- Strengthens the middle of a drone's centre-wing spar from inside.
- Spar: square aluminium tube, 31.75 mm outside with a 1.4 mm wall (28.95 mm inside), 1,580 mm long, yielding at about 240 MPa.
- From each end, a removable wing joiner reaches in to 591 mm from the middle. That space must stay free.
- The pod is bolted on 50 mm either side of the middle.
- Bending at 3 g: 540 N m between the pod's bolts, falling to 330 N m at 585 mm from the middle.
- It is put in once and never removed. Every gram counts.
- Needed: 100 a year.

Alone, the spar has a section modulus of 1,647 mm³. At 540 N m it would reach 328 MPa and yield, so it needs help in the middle but not at its ends.

A second square tube puts the metal near the spar's own walls, where it resists bending best. At 28.575 mm outside it slides in with 0.19 mm a side for adhesive. With a 2 mm wall the pair has 3,232 mm³, and the stress falls to 167 MPa. The tube is aluminium like the spar, so both stretch alike, and it is only sawn to length.

It is 1,160 mm long and ends 11 mm short of each joiner. At that gap the spar carries 330 N m alone, at 200 MPa. The doubler weighs 0.67 kg.

CAD program (build123d, mm):

```python
"""Spar doubler. Bonded inside the centre spar, where the wing bends most."""

from build123d import *

JOINER_BOX = 28.575
JOINER_WALL = 2
DOUBLER_HALF = 580
CUT = Mode.SUBTRACT


def holes(d, spots, z0, z1):
    """A pattern of holes along z."""
    add([Solid.make_cylinder(d / 2, z1 - z0, Plane((x, y, z0))) for x, y in spots], mode=CUT)


length = 2 * DOUBLER_HALF
bolts = ()
box = JOINER_BOX
wall = JOINER_WALL

with BuildPart() as spar:
    with BuildSketch(Plane.YZ):
        Rectangle(box, box)
        Rectangle(box - 2 * wall, box - 2 * wall, mode=CUT)
    extrude(amount=length / 2, both=True)
    for x in bolts:
        holes(5.5, [(x, 0)], 0, box)

result = spar.part
```
